Please design the hub that joins the shaft, magnet ring and propeller of a drone motor. It turns at up to 21,500 rpm with 0.3 N m, from -10 to 40 °C.

Heights from the motor's mounting face: the shaft has a collar whose top is at 17.5, and above it a 5.53 mm seat to 20.3, then an M5 thread for the propeller's nut. The propeller's hub is 14.6 mm across and should sit at 21. The steel ring is 33 mm outside, with a 31.4 mm bore (JS7) from 13.7 up to its end at 17.5. Fourteen magnets, 5 mm wide, stand in the ring with their backs on a 30.6 mm circle and their tops at 15, and need even spacing. Inside them is the fixed stator, 28 mm across up to 14.5; its coils, which stay within that width, end at 16.6 and want cooling air. 24,000 a year.

Everything on this part must run true, so it is turned from 7075-T6 bar, then milled. The bore is 5.5 mm, a 0.03 mm press on the shaft, and stops on the collar.

A 31.45 mm js7 spigot enters the ring with 0.025 to 0.075 mm of interference. Aluminium shrinks more than steel: 30 K of cooling costs 11.5e-6 x 30 x 31.4 = 0.011 mm, so some grip is left in frost. The spigot's lower 1.2 mm is cut into teeth by fourteen 5.1 mm notches, which space the magnets during bonding.

The web's underside is at 17.5, 0.9 mm above the coils. Six windows with 2.2 mm spokes between them let air through and save weight; their corners have a 1.6 mm radius for the cutter. The web thickens from 2 mm at the rim to 3.5 at the propeller's seat. Twelve radial grooves, 0.3 mm deep, key the clamped propeller hub.

The model, in CadQuery:

```python
"""Rotor bell."""

import math
import cadquery as cq

POLES = 14
MAGNET_W = 5
BELL_D = 33
RING_ID = 31.4
RING_TOP = 17.5
SPIGOT_H, BELL_ROOM_D, BELL_WEB, BELL_RIM, BELL_TOP, PROP_SEAT_D = 2.5, 29.9, 17.5, 19.5, 21, 14
SPIGOT_D, TOOTH_H, NOTCH_W = RING_ID + 0.05, 1.2, MAGNET_W + 0.1  # the ring is pressed on; teeth under the spigot space the magnets
WINDOWS, WINDOW_IN, WINDOW_OUT, SPOKE_W, WINDOW_R = 6, 7.8, 14.9, 2.2, 1.6
SERRATIONS, SERRATION_R, SERRATION_W, SERRATION_DEPTH = 12, (4, 6), 1, 0.3  # key the propeller's hub to its seat
SHAFT_SEAT_D = 5.5


def polar(r, angle):
    return r * math.cos(math.radians(angle)), r * math.sin(math.radians(angle))


def turned(profile):
    """Revolves the points (diameter, z) about the Z axis."""
    return cq.Workplane("XZ").polyline([(d / 2, z) for d, z in profile]).close().revolve(360, (0, 0, 0), (0, 1, 0))


def bell_window():
    # the sides run parallel to the spokes' centre lines
    inner, outer = [180 / WINDOWS - math.degrees(math.asin(SPOKE_W / 2 / r)) for r in (WINDOW_IN, WINDOW_OUT)]
    return (
        cq.Workplane("XY", origin=(0, 0, BELL_WEB))
        .moveTo(*polar(WINDOW_IN, -inner))
        .lineTo(*polar(WINDOW_OUT, -outer))
        .threePointArc((WINDOW_OUT, 0), polar(WINDOW_OUT, outer))
        .lineTo(*polar(WINDOW_IN, inner))
        .threePointArc((WINDOW_IN, 0), polar(WINDOW_IN, -inner))
        .close()
        .extrude(BELL_TOP - BELL_WEB)
        .edges("|Z")
        .fillet(WINDOW_R)
    )


foot, window = RING_TOP - SPIGOT_H - TOOTH_H, bell_window()
part = turned([(SHAFT_SEAT_D, BELL_WEB), (BELL_ROOM_D, BELL_WEB), (BELL_ROOM_D, foot), (SPIGOT_D - 0.6, foot), (SPIGOT_D, foot + 0.3), (SPIGOT_D, RING_TOP), (BELL_D, RING_TOP),
               (BELL_D, BELL_RIM - 0.7), (BELL_D - 1.4, BELL_RIM), (PROP_SEAT_D, BELL_TOP), (SHAFT_SEAT_D, BELL_TOP)])

notches = (
    cq.Workplane("XY", origin=(0, 0, foot))
    .polarArray(RING_ID / 2, 0, 360, POLES)
    .rect(4, NOTCH_W)
    .extrude(TOOTH_H)
)
part = part.cut(notches)

for i in range(WINDOWS):
    part = part.cut(window.rotate((0, 0, 0), (0, 0, 1), i * 360 / WINDOWS))

serrations = (
    cq.Workplane("XY", origin=(0, 0, BELL_TOP))
    .polarArray(sum(SERRATION_R) / 2, 0, 360, SERRATIONS)
    .slot2D(SERRATION_R[1] - SERRATION_R[0] + SERRATION_W, SERRATION_W)
    .extrude(-SERRATION_DEPTH)
)
part = part.cut(serrations)

result = part
```
